- Shelf for the electronics in a robot's drum base; it also steadies the tops of two wheel guides.
- Datum: centre of the underside; y rearward; mm.
- Below: posts, M6, at (±64, −160), (±110, 45); guide plates with M5 threads at (±149, ±16) and 10.5 mm screw heads standing up at (±149, ±40).
- Passing through: 20 mm posts at (±100, −126), (±186, 100), (±96, 200); leads with plugs from the wheels, battery, sensors and light ring near (±108, −4).
- On top: lidar (0, −202), M3, 34 × 34; driver (0, −88), M4, 141 × 60; computer (−100, 112), M4, 121 × 70.
- Boards, M3: (100, 112), 120 × 100; (0, 70), 54 × 120; (±158, −66), 56 × 52.
- Drum shells, inside radius 251, screwed along y at z −18.8: (±212, −116), (±180, 158), (±234, 62).
- Each guide pushes 104 N fore and aft, 66 N sideways.
- 2,000 a year.

Light units and small in-plane pushes need no steel, so this is a 3.04 mm sheet of 5052-H32, laser cut. That alloy takes the 4 mm inside bends of the ears.

The disc has a radius of 236. Its rear is cut straight at y 176, which leaves the two rearmost posts 14 mm clear and opens a way for leads. The other four posts pass 24 mm holes. Holes of 13 mm let the guides' screw heads through, so the sheet lies flat on the guide plates.

Driver and computer screw down from above into pressed-in M4 nuts, and the boards onto pressed-in standoffs, so any of these can be changed without reaching underneath. The lidar can't: its four M3 screws come up from below, through 3.4 mm holes, into its own threads. Six ears, 16 mm wide, bend down to the drum shells. The front pair has plain holes for tapping screws, and the rear four take M4 nuts. Two windows of 44 × 56 pass the leads from below. Rubber edging, glued round each window, keeps the cut sheet from chafing them.

The model, in CadQuery:

```python
"""Lidar deck."""

from math import cos, radians, sin, sqrt
import cadquery as cq

CUP_HOLE = 3.9
CLEAR = {3: 3.4, 5: 5.5, 6: 6.6}  # ISO 273 medium
CLINCH_HOLE = 5.4  # for M4 self-clinching nuts
DRUM_LOW_EAR = 194
DRUM_FRONT_EARS = [(x, 116) for x in (-212, 212)]  # a driver reaches them from behind, between the rear ears
DRUM_REAR_EARS = [(s * x, y) for x, y in ((180, 158), (234, 62)) for s in (-1, 1)]
LIDAR_Y = -202
LIDAR_HOLES = 34
CASTOR_H = 83
PLATE_T = 4.76
EAR_W = 16
EAR_BEND_R = 4
GUIDE_X = 149
ROD_Y = 40
TOP_PLATE_SCREW_Y = 16
ROD_SCREW_WAY = 13
LIDAR_DECK_T = 3.04
DECK_R = 236
POST_D = 20
SHORT_POST_LEN = 125
POSTS = [(s * x, y) for x, y in ((100, -126), (186, 100)) for s in (-1, 1)]
LOW_POSTS = [(s * x, y) for x, y in ((64, -160), (110, 45)) for s in (-1, 1)]
DECK_WAY = (44, 56, 12)
DECK_WAYS = [(-108, -4), (108, -4)]
DRIVER_AT = (0, -88)
DRIVER_HOLES = (141, 60)
COMPUTER_AT = (-100, 112)
COMPUTER_HOLES = (121, 70)
POWER_AT = (100, 112)
POWER_HOLES = (120, 100)
CONTROL_AT = (0, 70)
CONTROL_HOLES = (54, 120)
BRAKE_ATS = [(158, -66), (-158, -66)]
BRAKE_HOLES = (56, 52)
PLATE_TOP = CASTOR_H + PLATE_T
LIDAR_DECK_Z = PLATE_TOP + SHORT_POST_LEN


def corners(size, at=(0, 0)):
    return [(at[0] + i * size[0] / 2, at[1] + j * size[1] / 2) for i in (-1, 1) for j in (-1, 1)]


def notch(x, y):
    """The room around a front ear, open to the deck's rim."""
    inner = -(y - LIDAR_DECK_T - EAR_BEND_R) + 2
    return (
        cq.Workplane("XY", origin=(x, inner - DECK_R, 0))
        .box(EAR_W + 2 * LIDAR_DECK_T, 2 * DECK_R, 4 * LIDAR_DECK_T)
    )


def ear(x, y, d):
    """A front ear, bent down to the shell, with its strip of the deck and its hole."""
    t, r = LIDAR_DECK_T, EAR_BEND_R
    start, up = y - t - r, DRUM_LOW_EAR - LIDAR_DECK_Z
    root = min(start - 3, sqrt(max(DECK_R**2 - (abs(x) + EAR_W / 2) ** 2, 0)))
    low = up - 8
    s, c = sin(radians(45)), cos(radians(45))
    body = (
        cq.Workplane("YZ", origin=(x, 0, 0))
        .moveTo(-root, 0)
        .lineTo(-start, 0)
        .threePointArc((-start - r * s, -r + r * c), (-start - r, -r))
        .lineTo(-start - r, low)
        .lineTo(-y, low)
        .lineTo(-y, -r)
        .threePointArc((-start - (r + t) * s, -r + (r + t) * c), (-start, t))
        .lineTo(-root, t)
        .close()
        .extrude(EAR_W / 2, both=True)
    )
    bore = cq.Workplane("XZ", origin=(x, -y + t, up)).circle(d / 2).extrude(t)
    return body.cut(bore)


RODS, TOP_PLATE_SCREWS = ([(s * GUIDE_X, t * y) for s in (1, -1) for t in (-1, 1)] for y in (ROD_Y, TOP_PLATE_SCREW_Y))
LIDAR_SCREWS = corners((LIDAR_HOLES, LIDAR_HOLES), (0, LIDAR_Y))
BOX_SCREWS = corners(DRIVER_HOLES, DRIVER_AT) + corners(COMPUTER_HOLES, COMPUTER_AT)
DECK_STANDOFFS = corners(POWER_HOLES, POWER_AT) + corners(CONTROL_HOLES, CONTROL_AT) + [p for at in BRAKE_ATS for p in corners(BRAKE_HOLES, at)]

deck = (
    cq.Workplane("XY")
    .circle(DECK_R)
    .extrude(LIDAR_DECK_T)
    .moveTo(0, 176 + 50)
    .rect(400, 100)
    .cutBlind(LIDAR_DECK_T)
)
for places, d in (
    (POSTS, POST_D + 4),
    (LOW_POSTS, CLEAR[6]),
    (RODS, ROD_SCREW_WAY),
    (TOP_PLATE_SCREWS, CLEAR[5]),
    (LIDAR_SCREWS, CLEAR[3]),
    (BOX_SCREWS, CLINCH_HOLE),
    (DECK_STANDOFFS, 4.2),
):
    deck = deck.pushPoints(places).circle(d / 2).cutBlind(LIDAR_DECK_T)

for x, y in DECK_WAYS:
    way = (
        cq.Workplane("XY", origin=(x, y, 0))
        .rect(DECK_WAY[0], DECK_WAY[1])
        .extrude(LIDAR_DECK_T)
        .edges("|Z")
        .fillet(DECK_WAY[2])
    )
    deck = deck.cut(way)

for turn, ears, d in ((0, DRUM_FRONT_EARS, CUP_HOLE), (180, DRUM_REAR_EARS, CLINCH_HOLE)):
    for x, y in ears:
        deck = deck.cut(notch(x, y).rotate((0, 0, 0), (0, 0, 1), turn))
        deck = deck.union(ear(x, y, d).rotate((0, 0, 0), (0, 0, 1), turn))

result = deck
```
